Small tension springs reset the levers of a switch mechanism. Each needs something to hook onto, fixed in a frame wall or a lever.

- Seats: reamed 5 mm holes, through plates of 6 or 8 mm.
- The spring's line lies 6 to 10 mm from the plate's face, depending on the place. Up to 2 mm may stand out at the back.
- Hooks: 0.7 or 1 mm wire, 4.8 mm inside.
- Pull: 28 N at most, with shocks when the mechanism operates. The hook must not jump off or creep along.
- One design for all places, if possible; 12,000 a year.

A plain pin with a neck does this. At 12,000 a year it is a quick job on a bar lathe, so I choose free-cutting steel; 28 N at 10 mm bends a 5 mm pin with only 23 MPa.

The pin is 5.025 mm thick, knurled where it is pressed into the 5 mm hole. The neck is 3.8 mm in diameter and 1.7 mm wide, enough for either wire. The hook's 4.8 mm opening is smaller than the pin, so once it lies in the neck it can't slide off over the end.

With a length of 20 mm and the neck's middle 16 mm from the pressed end, a 6 mm wall puts the spring 10 mm out and an 8 mm lever 8 mm out. Where the spring runs closer, the post is pressed through until up to 2 mm shows behind. So one length covers all six places.

The model, in OpenSCAD:

```openscad
// Short post.

$fn = 96;

PRESS = 0.025;
POST_D = 5;
SHORT_POST = 20;
POST_GROOVE = 4;
POST_NECK = 3.8;
RETURN_WIRE = 0.7;

// The (radius, z) section of a groove round the z axis, from z on.
module groove(root, z, width) {
    translate([root / 2, z])
        square([1.5 * root, width]);
}

// The (radius, z) section of a pin along z, chamfered at both ends.
module pin_section(diameter, length, edge = 0.5) {
    r = diameter / 2;
    polygon([
        [0, 0], [r - edge, 0], [r, edge],
        [r, length - edge], [r - edge, length], [0, length]
    ]);
}

// The groove for a spring's hook, with its wire centred on z.
module hook_neck(root, z, wire) {
    groove(root, z - wire / 2 - 0.5, wire + 1);
}

length = SHORT_POST;

rotate_extrude()
    difference() {
        pin_section(POST_D + PRESS, length);
        hook_neck(POST_NECK, length - POST_GROOVE, RETURN_WIRE);
    }
```
